A robot carriage runs on hardened rails along both sides of a welded bed. Please design the piece that joins rail to bed.

The bed's side is a structural steel tube, 5 m long and 250 high, with an 8 mm wall. The rail is 49.5 high and comes in 1 m lengths. Its back must lie 12 mm out from the tube's face. M10 screws come through the rail on its centreline at 125 mm pitch, the first 62.5 mm from the end, and reach 11.5 mm past its back. The rail's holes for them are 11 mm, with 18 mm counterbores for the 16 mm heads, and the tube's wall has an M10 thread behind each.

After welding, the tube can be out of line by about 1 mm, yet the rails must be set straight. Rollers pass above and below the rail from 15.2 mm out, so nothing may stand further out than that. From 36.8 mm above and below the rail's centreline the limit is 13.9 mm, where the rollers' end plates begin. One roller can press up or down with 35 kN.

We can mill 2.5 m at most. Two lengths a side make four a machine, 400 a year.

The bed is too long to mill, so the seat is milled first and welded on afterwards. S235 bar welds readily to the tube.

Each seat is 2,500 long, 70 high and 14 thick. A groove 52.5 wide and 3.5 deep leaves 1.5 mm behind the rail and 1.5 mm above and below it. Steel-filled epoxy fills that room once the rail has been lined up, which keeps the tube's error from the rail as far as the screws let the rail shift. Up and down, the rail's 11 mm holes give only 0.5 mm round an M10 screw, half of the 1 mm needed. The rail's designer is therefore asked to open them to 12 mm, which gives the 1 mm; the counterbores already let the heads shift as far.

The two lips stand 2 mm past the rail's back. They back it against the rollers' push, which the screws would otherwise hold by friction alone. At 14 mm from the tube they clear the rollers by 1.2 mm, and the seat's edges clear the end plates by 1.8 mm. Where the tube is 1 mm out toward them, 0.2 mm and 0.8 mm are left.

Twenty M10 threads run right through the 10.5 mm floor at 125 mm pitch. The screws engage about 10 mm of it. Where the tube is 1 mm out toward the rail, their tips go 0.5 mm into its wall, so a tap is run through both threads after welding.

CAD program (FreeCAD, mm):

```python
"""Rail seat. x runs along the bed, y up and z out from the tube; the origin is on the tube's face, at the middle of the seat."""

import FreeCAD as App
import Part
from FreeCAD import Vector


def row(count, pitch):
    return [(k - (count - 1) / 2) * pitch for k in range(count)]


BED_LONG = 5000
RAIL_HIGH = 49.5
RAIL_PITCH = 125
RAIL_SEAT_T, RAIL_SEAT_HIGH, RAIL_SEAT_LIP = 12, 70, 2  # to the rail's back; the lips carry the rail's load
BEDDING = 1.5
SEAT_LONG = BED_LONG // 2  # two lengths a side, each as long as can be milled
RAIL_SEAT_HOLES = [Vector(x, 0, 0) for x in row(SEAT_LONG // RAIL_PITCH, RAIL_PITCH)]
RAIL_SEAT_HOLE_D = 10  # tapped right through


def make_rail_seat():
    seat = Part.makeBox(SEAT_LONG, RAIL_SEAT_HIGH, RAIL_SEAT_T + RAIL_SEAT_LIP,
                        Vector(-SEAT_LONG / 2, -RAIL_SEAT_HIGH / 2, 0))
    wide = RAIL_HIGH + 2 * BEDDING
    channel = Part.makeBox(SEAT_LONG, wide, RAIL_SEAT_LIP + BEDDING,
                           Vector(-SEAT_LONG / 2, -wide / 2, RAIL_SEAT_T - BEDDING))
    holes = [Part.makeCylinder(RAIL_SEAT_HOLE_D / 2, RAIL_SEAT_T, p) for p in RAIL_SEAT_HOLES]
    return seat.cut(channel).cut(Part.makeCompound(holes)).removeSplitter()


result = make_rail_seat()
Part.show(result)
```
